This is the lower half of an oil-filled gearbox that turns about a vertical axis, under a robot's frame. 1,000 a year. Heights are measured down from its joint with the frame; x and y from the axis.

- Frame above: eight M10 screws, seven at 145 mm radius and one at 173; two 6 mm dowels at 153.
- Main bearing, 110 × 150 × 25 taper roller: back of its cup at 97, preloaded by a 1 mm shim behind it. The load stands still on this cup.
- Pinion bearings, 40 mm outside, 13.25 wide: open faces at 73, at (−38.5, 105.7) and (−89.5, 68.7).
- Wheels: 194 mm on the axis, 35 to 71 down; 104 mm on the first pinion shaft, 13 to 33 down; 97 mm on the second, 2 to 11 down.
- Motor pinion: 23 mm, at (−115.5, 17.5), from the joint to 12 down.
- Seal ring below: face at 102, 140 mm pilot, 24 M6 screws on 268 mm.
- A stop arm at (−110, 0) under that ring takes 26 kN sideways.
- On the rim: two M5 cable clips, 18 down, at 215° and 245° from x; under it, at −x, a lug for optional stops.
- The oil must drain.

The pan has to hold gear centres, carry a stop blow and keep oil in, so I make it a stiff iron sand casting. The bowl wall is 18 to 20 mm thick, but only about 8 mm just above the two pinion seats, where the hollow makes room for their bearings. The hollow bulges round the two smaller wheels and leaves about 3 mm round the 104 mm one.

The two pinion seats and the dowel holes are cut in one clamping, because they fix the gear centres against the frame. The main bearing's seat centres the 194 mm wheel, so it is jig ground true to those two seats. Behind each pinion cup a 1.5 mm relief gives room for the cage and a puller.

The main bearing's seat is 150.03 mm, so the cup can slide as the shim loads it. A ledge 4 mm thick backs the shim.

For the stop arm I give two M10 threads and a 16 mm pin hole, 16 mm deep, so the pin takes the blow and the screws only clamp. A drain thread enters level with the floor.

The part in build123d (millimetres):

```python
"""Gear pan. z runs upward, and the joint with the frame is at z = 282: a height in the brief is 282 - z."""

import functools
import math
from collections import namedtuple
from itertools import accumulate
from types import SimpleNamespace as Sizes
from build123d import *

Mesh = namedtuple("Mesh", "module pinion wheel")  # a pair of gears
Ring = namedtuple("Ring", "bore outside width")  # a bearing, seal or shim
Cut = namedtuple("Cut", "name how axis top floor d spots cored", defaults=(0,))  # machined from level top to level floor


def polar(radius, angle, about=(0, 0)):
    return about[0] + radius * math.cos(math.radians(angle)), about[1] + radius * math.sin(math.radians(angle))


def bolt_circle(diameter, count, first=0, about=(0, 0)):
    return [polar(diameter / 2, first + 360 * k / count, about) for k in range(count)]


def oblong(u0, u1, v0, v1, r):
    """An outline is a list of circles (u, v, radius), anticlockwise, joined by tangents; a negative radius is hollow."""
    return [(u1 - r, v1 - r, r), (u0 + r, v1 - r, r), (u0 + r, v0 + r, r), (u1 - r, v0 + r, r)]


def blend(a, b, r):
    """The hollow between two neighbouring circles of an outline."""
    far, to_a, to_b = math.dist(a[:2], b[:2]), a[2] + r + 0.2, b[2] + r + 0.2
    way = math.atan2(b[1] - a[1], b[0] - a[0]) - math.acos((far ** 2 + to_a ** 2 - to_b ** 2) / (2 * far * to_a))
    return (*polar(to_a, math.degrees(way), a), -r)


def normals(circles):
    """The way that each straight of an outline looks, in degrees."""
    return [math.degrees(math.atan2(b[1] - a[1], b[0] - a[0]) - math.acos((a[2] - b[2]) / math.dist(a[:2], b[:2]))) for a, b in zip(circles, circles[1:] + circles[:1])]


def apart(mesh):
    return mesh.module * (mesh.pinion + mesh.wheel) / 2


def train(meshes, ways, about=(0, 0)):
    """The shafts of a spur train, from the output to the motor."""
    return list(accumulate(zip(meshes, ways), lambda spot, step: polar(apart(step[0]), step[1], spot), initial=about))


CENTRE = [(0, 0)]
DRAFT, STOCK, LEAD_IN = 1.5, 3, 0.5
BACK_CHAMFER = Sizes(length=1, angle=30)  # leads an O-ring into the far end of a bore
ALLOY_FIT = 0.05  # a taper bearing's seat in aluminium is so much under size: it grips up to 85 C
CUP_SLIDE = 0.03  # the load stands still on the shimmed cups of axes 1 and 2, so their lids slide over them (G7)
PITCH = {3: 0.5, 4: 0.7, 5: 0.8, 6: 1, 8: 1.25, 10: 1.5, 12: 1.75, 16: 2, 55: 1.5}
MARK_W = 3  # a notch on either side of each joint: the two are in line at the axis's zero
BEARINGS = {"32922": Ring(110, 150, 25), "32919": Ring(95, 130, 23), "32912": Ring(60, 85, 17), "30203": Ring(17, 40, 13.25),
            "30202": Ring(15, 35, 11.75), "3806": Ring(30, 42, 10), "3200": Ring(10, 30, 14),
            "6905": Ring(25, 42, 9), "6904": Ring(20, 37, 9), "6901": Ring(12, 24, 6), "6806": Ring(30, 42, 7),
            "608": Ring(8, 22, 7), "688": Ring(8, 16, 5)}
SHIM = Ring(138, 149.8, 1)
DOWEL_D, DOWEL_L = 6, 16
PINS = {"Damper pin": (20, 45), "Idler pin": (10, 30), "Stop arm pin": (16, 36)}  # ISO 8734
PIN_FIT = 0.02  # a hole that must keep its pin is so much under size
BIG_MOTOR = Sizes(side=110, length=280, flange=10, cap=70, circle=116, screw=8, pilot=85, o_ring=79.5, shaft=24, reach=22, socket=12, grams=10500)
ELBOW_MOTOR = Sizes(side=86, length=195, flange=8, cap=50, circle=96, screw=6, pilot=80, o_ring=74.5, shaft=19, reach=19, socket=10, grams=4800)
MAIN = Sizes(name="Main", meshes=(Mesh(2.5, 14, 76), Mesh(1.5, 16, 68), Mesh(1.25, 16, 76)), bearing="32922", small="30203", journal=13, under=0,
             lip=16, seal=19, lid=59, wheels=(61, 99, 121), floor=132, motor_face=158, motor=BIG_MOTOR, bore=45, circle=84, pins=92, screw=10, grip=22, thread=21)
ELBOW = Sizes(name="Elbow", meshes=(Mesh(2, 14, 78), Mesh(1.25, 15, 63), Mesh(1, 16, 74)), bearing="32919", small="30202", journal=11, under=ALLOY_FIT / 2,
              lip=15, seal=17, lid=51, wheels=(53, 79, 96), floor=105, motor_face=127, motor=ELBOW_MOTOR, bore=38, circle=53, pins=76, screw=8, grip=14, thread=18)
MAIN.cups, ELBOW.cups = (35, 149), (47, 83)
ELBOW.boss, ELBOW.nut, ELBOW.wall = 79, 100, 113
CUP_RELIEF = 1.5  # behind a pinion's bearing: room for its cage, for grease and for a puller


def zero_mark(axis, top, floor, start, end):
    return Cut("zero mark", "notch", axis, top, floor, MARK_W, [start, end])


def pinion_cuts(box, axis, face, into, shafts, under=0, ring=0):
    _, d, width = BEARINGS[box.small]
    floor = face + into * (width + ring)
    return [Cut("pinion bearing seats", "seat", axis, face, floor, d - under, shafts[1:3]),
            Cut("reliefs behind the cups", "bore", axis, floor, floor + into * CUP_RELIEF, d - 6, shafts[1:3])]


def main_lid_cuts(axis, zero, shafts):
    """The seats in the other half of axes 1 and 2."""
    return [Cut("hub bearing seat", "ground", axis, zero + MAIN.lid, zero + MAIN.cups[0] - SHIM.width, BEARINGS[MAIN.bearing].outside + CUP_SLIDE, shafts[:1], 100),
            *pinion_cuts(MAIN, axis, zero + MAIN.lid, -1, shafts)]


def dowel_cut(axis, face, into, spots, under=0):
    return Cut("dowel holes", "ream", axis, face, face + into * (DOWEL_L / 2 + 0.5), DOWEL_D - under, spots)


HUB1_Z = 150
WAYS1 = (110, 216, 243)
SHAFTS1 = train(MAIN.meshes, WAYS1)
PAN_Z = 180
RIM_Z = 234
DECK_Z = HUB1_Z + MAIN.floor
BOWL_R, RIM_R = 149, 160
DECK_SCREWS = [polar(145, a) for a in (22, 52, 80, 207, 232, 280, 303)] + [polar(173, 127)]
DECK_DOWELS = [polar(153, a) for a in (37, 196)]
PAN_DRAIN, PAN_DRAIN_X = (0, 210), -143  # level with the pan's floor
RIM = [(0, 0, RIM_R), (*SHAFTS1[1], 66), (*DECK_SCREWS[-1], 13), (*SHAFTS1[2], 66), (-160, 0, 24)]
RING_SCREWS = bolt_circle(268, 24, 7.5)
STOP_ARM_R = 110
STOP_SCREWS = [(-STOP_ARM_R, v) for v in (-19.5, 19.5)]
STOP_ARM_PIN, STOP_ARM_SEAT = [(-STOP_ARM_R, 0)], 16  # the pin takes the blow, and stands so deep in the pan
RIM_LUG = oblong(-179, -140, -12, 12, 4)  # it meets the optional stops, which aren't fitted
RIM_CLIPS, RIM_CLIP_Z = (245, 215), 264  # the leads of motors 1 and 2 lie round the rim
PAN_CUTS = [
    Cut("ring face", "face", "Z", PAN_Z - STOCK, PAN_Z, 80, [[(0, 0, BOWL_R)]]),
    Cut("ring pilot", "seat", "Z", PAN_Z, PAN_Z + 5, 140, CENTRE),
    Cut("ring screws", "tap", "Z", PAN_Z, PAN_Z + 9, 6, RING_SCREWS),
    Cut("stop arm screws", "tap", "Z", PAN_Z, PAN_Z + 17, 10, STOP_SCREWS),
    Cut("stop arm pin", "seat", "Z", PAN_Z, PAN_Z + STOP_ARM_SEAT, PINS["Stop arm pin"][0] - PIN_FIT, STOP_ARM_PIN),
    Cut("joint face", "face", "Z", DECK_Z + STOCK, DECK_Z, 80, [oblong(-190, 165, -165, 180, 40)]),
    *main_lid_cuts("Z", HUB1_Z, SHAFTS1),
    Cut("pan screws", "tap", "Z", DECK_Z, DECK_Z - 19, 10, DECK_SCREWS),
    dowel_cut("Z", DECK_Z, -1, DECK_DOWELS),
    Cut("face of the drain plug", "spot", "X", -BOWL_R, PAN_DRAIN_X, 18, [PAN_DRAIN]),
    Cut("drain channel", "spot", "X", PAN_DRAIN_X, PAN_DRAIN_X + 26, 8.5, [PAN_DRAIN]),
    Cut("drain plug", "tap through", "X", PAN_DRAIN_X, PAN_DRAIN_X + 19, 10, [PAN_DRAIN]),
    zero_mark("X", -145, -141.5, (0, PAN_Z - 2), (0, PAN_Z + 12)),
]
PAN_HOLES = Cut("knock-out holes", "drill", "Z", DECK_Z + STOCK, RIM_Z - 1, 5, DECK_DOWELS)
RIM_CLIP_HOLE = Cut("clip screws", "tap", "Z", 0, -10, 5, CENTRE)


def point(axis, spot, level):
    u, v = spot[:2]
    return Vector({"X": (level, u, v), "Y": (u, level, v), "Z": (u, v, level)}[axis])


def on(axis, spot, level, way=1, turn=0):
    """A place whose z runs along the axis (way: 1 or -1) and whose x points toward turn."""
    return Plane(point(axis, spot, level), point(axis, polar(1, turn), 0), point(axis, (0, 0), way)).location


def tangents(circles, grow=0):
    """For each circle of an outline: where its arc begins, its middle, and where it ends."""
    circles = [(u, v, r + grow) for u, v, r in circles]
    ways, arcs = normals(circles), []
    for c, start, end in zip(circles, ways[-1:] + ways, ways):
        sweep = (end - start) % 360 if c[2] > 0 else -((start - end) % 360)
        arcs.append([polar(c[2], start + sweep * part, c) for part in (0, 0.5, 1)])
    return arcs


def outline(circles, axis="Z", level=0, grow=0):
    if len(circles) == 1:
        return Face(Wire.make_circle(circles[0][2] + grow, Plane(on(axis, circles[0], level))))
    arcs = [[point(axis, p, level) for p in arc] for arc in tangents(circles, grow)]
    return Face(Wire([edge for a, b in zip(arcs, arcs[1:] + arcs[:1]) for edge in (Edge.make_three_point_arc(*a), Edge.make_line(a[2], b[0]))]))


def round_end(solid, way, radius):
    end = max(solid.faces().filter_by(GeomType.PLANE), key=lambda face: face.normal_at().dot(way))
    return solid.fillet(radius, end.edges())


def drafted(circles, axis, start, end, edge=0, grow=0, draft=DRAFT, to=None):
    """A pad that narrows from start to end (or runs to another outline), with its far edge rounded."""
    shrink = 0 if to else abs(end - start) * math.tan(math.radians(draft))
    if len(circles) == 1 and not to:
        r = circles[0][2] + grow
        solid = Solid.make_cone(r, r - shrink, abs(end - start), Plane(on(axis, circles[0], start, math.copysign(1, end - start))))
    else:
        solid = Solid.make_loft([outline(circles, axis, start, grow).outer_wire(), outline(to or circles, axis, end, grow - shrink).outer_wire()], ruled=True)
    return round_end(solid, point(axis, (0, 0), end - start), edge) if edge else solid


def corners(points):
    """Each corner of a polygon as [point], or as [start, middle, end] where it has a radius as its third number."""
    out = []
    for before, p, after in zip(points[-1:] + points, points, points[1:] + points[:1]):
        here = Vector(p[:2])
        if len(p) == 2:
            out.append([here])
            continue
        a, b = (Vector(before[:2]) - here).normalized(), (Vector(after[:2]) - here).normalized()
        half = math.acos(a.dot(b)) / 2
        out.append([here + a * p[2] / math.tan(half), here + (a + b).normalized() * (p[2] / math.sin(half) - p[2]), here + b * p[2] / math.tan(half)])
    return out


def figure(points, plane=Plane.XY):
    bends, edges = corners(list(points)), []
    for a, b in zip(bends, bends[1:] + bends[:1]):
        edges += [Edge.make_three_point_arc(*a)] if len(a) == 3 else []
        edges += [Edge.make_line(a[-1], b[0])] if (a[-1] - b[0]).length > 1e-6 else []
    return plane * Face(Wire(edges))


def half_section(points, place=Location()):
    """A face through (radius, level), to be revolved about the z of its place."""
    return place * figure(points, Plane.XZ)


def spun(points, place=Location()):
    return Solid.revolve(half_section(points), 360, Axis.Z).moved(place)


def drilled_depth(cut):
    """Diameter and depth of the hole under a tap or reamer."""
    depth = abs(cut.top - cut.floor)
    return (round(cut.d - 0.2, 1), depth + 1) if cut.how == "ream" else (cut.d - PITCH[cut.d], depth + 2.5 * PITCH[cut.d])


def removed(cut):
    """What a machining feature takes away."""
    way, depth, r = math.copysign(1, cut.top - cut.floor), abs(cut.top - cut.floor), cut.d / 2
    if cut.how in ("face", "pocket", "track"):
        return [Solid.extrude(outline(area, cut.axis, cut.floor), point(cut.axis, (0, 0), way * (depth + 0.5)))
                for area in (cut.spots if cut.how == "face" else [cut.spots])]
    if cut.how == "notch":
        return removed(cut._replace(how="pocket", spots=[(*spot, r) for spot in cut.spots]))
    if cut.how in ("tap", "ream"):
        core, bottom = drilled_depth(cut)
        shape = [(0, 0.2), (r, 0.2), (r, -depth), (core / 2, -depth), (core / 2, -bottom), (0, -bottom - 0.18 * core)]
    elif cut.how in ("seat", "ground"):  # a bearing seat that is too wide for the boring head is jig ground
        shape = [(0, 0.2), (r + LEAD_IN + 0.2, 0.2), (r, -LEAD_IN), (r, -depth), (0, -depth)]
    elif cut.how == "back chamfer":
        flare = math.tan(math.radians(BACK_CHAMFER.angle))
        shape = [(0, 0.2), (r - 0.2 * flare, 0.2), (r + (depth + 0.2) * flare, -depth - 0.2), (0, -depth - 0.2)]
    elif cut.how == "blind":
        shape = [(0, 0.5), (r, 0.5), *((u, -depth - 0.5 - 0.3 * cut.d) for u in (r, 0))]
    elif cut.how == "round":
        shape = [(r - depth, 1), (r + 1, 1), (r + 1, -depth), (r, -depth), (r, 0, depth), (r - depth, 0)]
    elif cut.how == "spigot":
        shape = [(r, 0), (r + 20, 0), (r + 20, -depth), (r, -depth)]
    else:
        shape = [(0, 0.2), (r, 0.2), (r, -depth), (0, -depth)]
    return [spun(shape, on(cut.axis, spot, cut.top, way)) for spot in cut.spots]


def machine(cuts):
    """Cuts the listed features from the part that is being built."""
    for cut in cuts:
        add(removed(cut), mode=Mode.SUBTRACT)


def gear_room(shafts, radii, r=12):
    """The outline round the wheels of a train."""
    main, *lobes = [(*spot, radius) for spot, radius in zip(shafts, radii)]
    if (shafts[1][0] - main[0]) * (shafts[2][1] - main[1]) < (shafts[1][1] - main[1]) * (shafts[2][0] - main[0]):
        lobes.reverse()
    return [main, blend(main, lobes[0], r), *lobes, blend(lobes[-1], main, r)]


@functools.cache
def pan_casting():
    with BuildPart() as casting:
        add(drafted(RIM, "Z", DECK_Z + STOCK, RIM_Z, edge=4))
        add(drafted([(0, 0, BOWL_R)], "Z", RIM_Z + 2, PAN_Z - STOCK, draft=6))
        fillet(casting.edges(Select.NEW), 3)
        add(drafted(RIM_LUG, "Z", RIM_Z + 2, RIM_Z - 12, edge=2))
    return casting.part


@functools.cache
def pan_core():
    top, floor = DECK_Z + STOCK + 12, HUB1_Z + MAIN.lid
    with BuildPart() as core:
        add(drafted(gear_room(SHAFTS1[:3], (131.5, 56.5, 53.5)), "Z", top, RIM_Z + 7, edge=3))
        add(drafted([(0, 0, 130.5)], "Z", top, floor, edge=6))
        add([drafted([(*spot, 28)], "Z", top, floor) for spot in SHAFTS1[1:3]])
        add(drafted([(*SHAFTS1[3], 19.5)], "Z", top, RIM_Z + 12, edge=3))
    return core.part


def rim_clip(angle):
    return Rot(0, 0, angle) * on("X", (0, RIM_CLIP_Z), RIM_R - 0.3, turn=-90)


with BuildPart() as pan:
    add(pan_casting())
    add(pan_core(), mode=Mode.SUBTRACT)
    machine([PAN_HOLES, *PAN_CUTS])
    with Locations([rim_clip(angle) for angle in RIM_CLIPS]):
        machine([RIM_CLIP_HOLE])

result = pan.part
```
